A floor robot's roller brush has an extruded ABS core, 20 mm across, with a 7 mm square bore and six open slots that hold its flaps and bristles. The part wanted closes one end of this core and couples it to the drive: measured from the core's end face, a turning acetal socket, 6.3 mm square and 6.2 mm deep, begins 3.5 mm away, level with a fixed wall. It passes 0.04 N m at 1,160 rpm and 0.13 N m when the brush jams, among dust and hair; the owner slides the roller out of the socket by hand, and 100,000 robots a year take one each.

The cap carries torque from one square to another, so it has a square at each end and a flange between. Acetal slides out of the socket easily enough by hand, and injection moulding gives both squares at once. Acetal wears faster on acetal than on steel or another plastic, but the peg turns with its socket and rubs only within 0.3 mm of play; how fast it wears there among dust is still to be tried.

The flange is 20 mm across and 2 mm thick. It shuts all six slots, so flaps and bristles cannot creep out, and stays 1.5 mm clear of the wall. The plug is 6.8 mm square and 10 mm long. Its first 3 mm have a crush rib 0.25 mm high along the middle of each side, and the rest tapers to lead it in. An extruded bore varies by about ±0.15 mm even when closely held: a plain plug of 7.08 mm would be 0.07 mm loose in a bore of 7.15 mm, and the cap could stay behind in the socket when the owner takes the roller out. At 7.3 mm across the ribs the plug grips every bore from 6.85 to 7.15 mm, by 0.45 to 0.15 mm. The last 0.6 mm of each rib slopes, so that it doesn't catch on the core's end. The square's corners take the torque of a jam; in the widest bore they bear once the plug has turned by 3°.

The peg is 6 mm square and 7 mm long, with a chamfered tip. It enters the socket by 5.5 mm and stops 0.7 mm short of its floor. A jam twists it to about 130 / (0.208 x 6³) = 3 MPa, so it can be cored. Holes of 3.6 and 2.4 mm from the plug's end keep the walls from sinking.

The part in build123d (millimetres):

```python
"""Drive cap."""

from build123d import *

THIN = 2.0
DRAFT = 0.6
CORE_D = 20
CORE_BORE = 7
PLUG = CORE_BORE - 0.2  # enters the tightest bore, 6.85
PLUG_RIB, PLUG_RIB_H = 1, 0.25  # crush ribs: diameter, and height above the plug's sides
ROLLER_PEG = 6


def rects(points, w, h, r=0):
    with BuildSketch() as s:
        with Locations(*points):
            RectangleRounded(w, h, r) if r else Rectangle(w, h)
    return s.sketch


def discs(points, d):
    with BuildSketch() as s:
        with Locations(*points):
            Circle(d / 2)
    return s.sketch


def disc(d, at=(0, 0)):
    return discs([at], d)


def square(size):
    return rects([(0, 0)], size, size)


def prism(sketch, z0, z1, taper=DRAFT, on=Plane.XY):
    """The sketch extruded from height z0 to z1 of a plane, narrowing by the taper on its way."""
    solids = []
    for face in sketch.faces():
        solid = extrude(face.moved(Pos(0, 0, z0)), z1 - z0, dir=(0, 0, 1), mode=Mode.PRIVATE).solid()
        if taper:
            flanks = [f for f in solid.faces() if abs(f.normal_at().Z) < 0.5]
            solid = solid.draft(flanks, Plane.XY.offset(z0), taper if z1 > z0 else -taper)
        solids.append(solid.moved(on.location))
    return Part(solids)


def pad(sketch, z0, z1, taper=DRAFT, on=Plane.XY):
    add(prism(sketch, z0, z1, taper, on))


def pocket(sketch, z0, z1, taper=DRAFT, on=Plane.XY):
    add(prism(sketch, z0, z1, taper, on), mode=Mode.SUBTRACT)


def roller_cap():
    """A flange that shuts the core's slots, with a square plug below, whose ribs grip the bore."""
    pad(disc(CORE_D), 0, THIN, 0)
    pad(square(PLUG), 0, -3, 0)
    pad(square(PLUG), -3, -10, 1)
    r = (PLUG - PLUG_RIB) / 2 + PLUG_RIB_H
    ribs = discs([(r, 0), (0, r), (-r, 0), (0, -r)], PLUG_RIB)
    pad(ribs, 0, -2.4, 0)
    pad(ribs, -2.4, -3, 25)  # lead-in


with BuildPart() as p:
    roller_cap()
    pad(square(ROLLER_PEG), THIN, THIN + 7, 0.5)
    chamfer(p.edges().group_by(Axis.Z)[-1], 0.5)
    pocket(disc(3.6), -10, 0, 1)
    pocket(disc(2.4), 0, THIN + 5.5, 1)

result = p.part
```
